A 50 kg robot arm stands on a cart by three switchable magnets and must return to the same place after each outing. Its seat lies flush in a 392 × 332 mm deck opening, on two cross tubes set to suit its thickness, with M8 nuts at the corners of a 340 × 280 mm rectangle about the opening's centre. The arm's axis is 27 mm forward of that centre. From this axis, at 90° (rearward), 210° and 330°, each magnet reaches out to 196 mm and has an M8 lock bolt at 119 mm and a slot for an 8 mm pin at 180 mm, 8 mm of which must stand proud. At 210° an M12 × 1 proximity switch looks up from below at 152 mm. The magnets hold best on thick, bare steel, the arm's moment reaches 300 N m, and 150 seats are needed each year.

Magnets need iron under them, so the seat is a plate of S235. It is 15 mm thick: pins 20 mm long get 12 mm of seat, and the lock bolts more than one diameter of thread.

If one lock bolt held the whole moment over the other two magnets, it would pull with 300 / 0.195 = 1.5 kN, little for M8. Bending the full 390 mm width with 300 N m gives 300,000 / 14,600 = 21 MPa.

The outline, 390 × 340 mm with 10 mm corners, is laser-cut and leaves 1 mm all round in a deck opening of 392 × 342 mm. Holes for pins, bolts and switch are then drilled, reamed or tapped, since a laser's edge is too rough to locate a pin.

Four countersunk M8 bolts hold the plate, with heads 0.3 mm under the surface so that no magnet rides on them. The plate is blackened, not painted: a coat of paint would be a gap that weakens the magnets. The deck is painted, so the seat must also reach under the whole of each magnet. At 330 mm front to back, which is what a 332 mm opening takes, it would end 192 mm behind the arm's axis: the rear magnet would run 4 mm past it, and its tip would lie over the deck, which could hold it off the seat. At 340 mm the seat ends at 197 mm, 1 mm beyond the magnet. The deck's designer is asked to lengthen the opening from 332 to 342 mm, about the same centre.

The model, in build123d:

```python
"""Dock plate."""

from math import cos, radians, sin
from build123d import *

DOCK = (390, 340)  # its rear edge lies 1 mm beyond the rear magnet
DOCK_Y = -135
DOCK_T = 15
DOCK_BOLTS = (340, 280)
BASE_Y = -162
MAGNET_R = 152
MAGNET_ANGLES = (90, 210, 330)
LOCK_X = -33
DOCK_PIN = (8, 20, 8)
DOCK_PIN_X = 28
CLEAR = {3: 3.4, 4: 4.5, 5: 5.5, 6: 6.6, 8: 9, 10: 11}
SUNK = 0.3  # countersunk heads lie this far under their face


def around(radius, angles, z=0):
    return [Pos(radius * cos(radians(a)), radius * sin(radians(a)), z) for a in angles]


def corners_of(size, at=(0, 0)):
    return [(at[0] + i * size[0] / 2, at[1] + k * size[1] / 2) for i in (-1, 1) for k in (-1, 1)]


with BuildPart() as part:
    with BuildSketch():
        RectangleRounded(*DOCK, 10)
    extrude(amount=-DOCK_T)
    with Locations(*corners_of(DOCK_BOLTS)):
        CounterSinkHole(CLEAR[8] / 2, 8.96 + SUNK, DOCK_T, 90)
    with Locations((0, BASE_Y - DOCK_Y)):
        with Locations(*around(MAGNET_R + LOCK_X, MAGNET_ANGLES)):
            Hole(4, DOCK_T)
        with Locations(*around(MAGNET_R + DOCK_PIN_X, MAGNET_ANGLES)):
            Hole(DOCK_PIN[0] / 2, DOCK_T)
        with Locations(*around(MAGNET_R, MAGNET_ANGLES[1:2])):
            Hole(6, DOCK_T)  # M12 x 1 for the dock switch

result = part.part
```
